Job: carry the pull of an air piston down through a hollow shaft to the jaws of a gripper. Heights count from the top face of the driver that works the jaws.

- Driver: 9.4 mm high below the datum, 3.1 mm hole, with an M3 nut 2.4 mm high under it. The nut is tightened from below, where only a spanner and a screwdriver reach.
- Guides: two 5 mm bushes, at 6.8 to 11.8 and 44.3 to 49.3 mm. An O-ring seals at 52.3 mm and must be passed on assembly from above.
- Top: a 3.2 mm washer lies at 60.5 mm, under a bearing. A sleeve nut clamps it, with M3 thread from 63.2 to 70.2 mm.
- Motion: 0.7 mm up and 4.2 mm down from these positions.
- Force: 236 N either way.
- The upper nut is fitted on the bench, with the bar in a vise.
- 600 a year.

The bar slides in bushes and through a seal, so it needs a hard, smooth surface that does not rust. It is turned from stainless 420, induction hardened on its running length and ground to 4.97 mm.

Both ends step down to M3. The shoulders, 60.5 mm apart, locate the driver and the washer. In the thread, 236 N on 5.03 mm² is 47 MPa.

The foot is 12.3 mm long, so 0.5 mm shows below the nut. A slot there, 0.5 mm wide and 0.8 deep, lets a screwdriver hold the bar while the nut is turned. The tip is 8.5 mm long and gives 5.8 mm of thread in the sleeve nut.

Two flats, 4 mm apart, serve the vise. They run out on a 4 mm radius, which lifts the O-ring onto the full diameter without a sharp edge. They end at 5.2 mm, 0.9 mm short of the lower bush with the bar fully up.

The model, in CadQuery:

```python
"""Drawbar. z = 0 is the shoulder of the driver"""

import cadquery as cq

BREAK = 0.3  # small lead-in
BODY_UNDER = 12.5
BODY_OVER = 18.5
PAD_H = 0.5
SHIM_T = 0.5
CLIP_T = 1
TABLE_H = 10.3
TABLE_GAP = 0.7  # to the body's pad
HEAD_H = 20
PIVOT_Z = 7.5
JAW_OUT = 16
JAW_DROP = JAW_OUT + PIVOT_Z
ARM_UNDER = 4.5
DRIVER_H = 2 * (ARM_UNDER + 0.2)  # its nut stands below the arms, where a spanner reaches it with the jaws open
CYL_FLOOR = 4
OPEN = 4.2
PISTON_RIM = 1
ROD_D = 5
ROD_FLATS, FLAT_RUN_OUT = (4, 3.3), 4  # the flats run out on a radius, which lifts the floor's O-ring onto the rod
BAR_D = ROD_D - 0.03
BAR_THREAD = 3
BAR_FOOT = 12.3
BAR_TIP = 8.5
BAR_SLOT = (0.5, 0.8)  # as ISO 4766 M3: a screwdriver holds the drawbar while the driver's nut is turned
BAR_WASHER = (3.2, 7, 0.5)
PIVOT_SEAT = PISTON_RIM + CLIP_T + SHIM_T
Z_PIVOT = JAW_DROP
Z_TABLE = JAW_OUT + HEAD_H
Z_RACK = Z_TABLE + TABLE_H + TABLE_GAP + PAD_H + BODY_UNDER
Z_BLOCK = Z_RACK + BODY_OVER
Z_PISTON = Z_BLOCK + CYL_FLOOR + OPEN
Z_BAR = Z_PIVOT + DRIVER_H / 2
BAR_L = Z_PISTON + PIVOT_SEAT - BAR_WASHER[2] - Z_BAR
BAR_TOP = BAR_L + BAR_TIP


def both(a, b):
    return [(a, b), (-a, b)]


across, length = ROD_FLATS
thread = (
    cq.Workplane("XY", origin=(0, 0, -BAR_FOOT))
    .circle(BAR_THREAD / 2)
    .extrude(BAR_FOOT + BAR_TOP)
    .faces("<Z or >Z")
    .edges()
    .chamfer(BREAK)
)
flats = (
    cq.Workplane("XZ")
    .pushPoints(both(across / 2 + BAR_FOOT / 2, length + FLAT_RUN_OUT - (BAR_FOOT + length) / 2))
    .rect(BAR_FOOT, BAR_FOOT + length)
    .extrude(ROD_D, both=True)
    .edges("|Y")
    .fillet(FLAT_RUN_OUT)
)
slot = cq.Workplane("XY", origin=(0, 0, -BAR_FOOT)).box(
    BAR_SLOT[0], ROD_D, BAR_SLOT[1], centered=(True, True, False)
)
bar = (
    cq.Workplane("XY")
    .circle(BAR_D / 2)
    .extrude(BAR_L)
    .faces("<Z")
    .edges()
    .chamfer(BREAK)  # leads through the floor's O-ring
    .union(thread)
    .cut(flats)  # flats for the bench vise
    .cut(slot)
)

result = bar
```
